- Rear end wall of a sweeper's electrical box, through which every cable leaves.
- Datum: middle of the box's underside.
- The box is a welded aluminium trough of 2 mm sheet, 596 mm wide inside, with a 2 mm floor and bends of 2 mm inside radius. Its flanges end 175 mm above the datum, and a foam-sealed lid lies on them and on this wall's top edge.
- 46 cables, 4 to 12 mm thick, each need their own sealed entry. The stock membrane grommet fits a 20 mm hole in 2 mm sheet and has a 26 mm flange.
- Units inside stand up to 102 mm above the datum, with their terminals on top. Near the right half of this wall, seen from behind the machine, they reach only 57 mm.
- Damp air, vibration; only cable weight as load.
- 150 a year.

Forty-six grommets decide the layout. At 27 mm pitch their 26 mm flanges just clear each other, and 7 mm of sheet stays between the holes. Nineteen stand in each full row.

Two full rows lie at 111 and 139 mm above the underside, higher than the tallest unit. The remaining eight form a third row at 83 mm, on the right half only, where the units are low. There is no spare hole, so a later cable needs a new one drilled.

The wall is a flat plate of 596 × 173 mm, with a small ear at each top corner that makes its top edge 600 mm long. It stands on the trough's floor between its sides and ends level with the flanges, so the lid's foam meets one plane to within 0.5 mm. That takes the ears: the flange's bend has a radius of 4 mm outside, and a top corner rounded by 2 mm like the lower ones would leave a notch 6 mm wide and 4 mm deep beside it, while the foam is squeezed by only 2 mm. Each ear spreads 2 mm over the bend at 45° and clears it by 0.2 mm, so the wall still drops in from above and stands on the floor. Beside the ear's tip a groove 2 mm wide and 0.5 mm deep is left, which the foam fills. The slit under the ear, less than 0.5 mm wide, is closed by the weld between wall and trough, which is dressed flush on top. The box's front wall meets the same bends, and its designer is asked for the same 2 mm ears. The wall is 2 mm thick because the grommets grip that thickness.

Aluminium 5052 matches the trough and welds to it. The laser cuts outline and holes in one setting.

The part in FreeCAD (millimetres):

```python
"""Box back, drawn lying flat: x runs to the right as seen from behind the machine, y up from the box's underside, z outward. The inner face, z = 0, stands 243 mm behind the datum."""

import FreeCAD as App
import Part
from FreeCAD import Vector


def plate(t, outline, holes=()):
    """A flat piece on z = 0: an outline with holes (x, y, d)."""
    points = [Vector(x, y, 0) for x, y in outline]
    part = Part.Face(Part.makePolygon(points + points[:1])).extrude(Vector(0, 0, t))
    if holes:
        part = part.cut([Part.makeCylinder(d / 2, t + 2, Vector(x, y, -1)) for x, y, d in holes])
    return part


def both_sides(half):
    """An outline that is symmetric about its y axis, from the corners of one half."""
    return [*half, *[(-x, y) for x, y in half[::-1]]]


ENTRY_D = 20
BOX = (490, 600, 175)
BOX_T = 2
ENTRY_Z = 125
ENTRY_HOLES = [*[(-243 + 27 * k, z) for z in (-14, 14) for k in range(19)], *[(54 + 27 * k, -42) for k in range(8)]]
holes = [(x, ENTRY_Z + z, ENTRY_D) for x, z in ENTRY_HOLES]

INSIDE = BOX[1] / 2 - BOX_T  # from the middle to the trough's side
EAR = 2  # each top corner spreads by this at 45 degrees, over the bend of the trough's flange

back = plate(BOX_T, both_sides([(INSIDE, BOX_T), (INSIDE, BOX[2] - EAR), (INSIDE + EAR, BOX[2])]), holes=holes)
lower_corners = [e for e in back.Edges if e.BoundBox.ZLength > BOX_T / 2 and e.CenterOfMass.y < BOX_T + 0.01]
back = back.makeFillet(2, lower_corners)  # the lower corners lie in the trough's bends

result = back
Part.show(result)
```
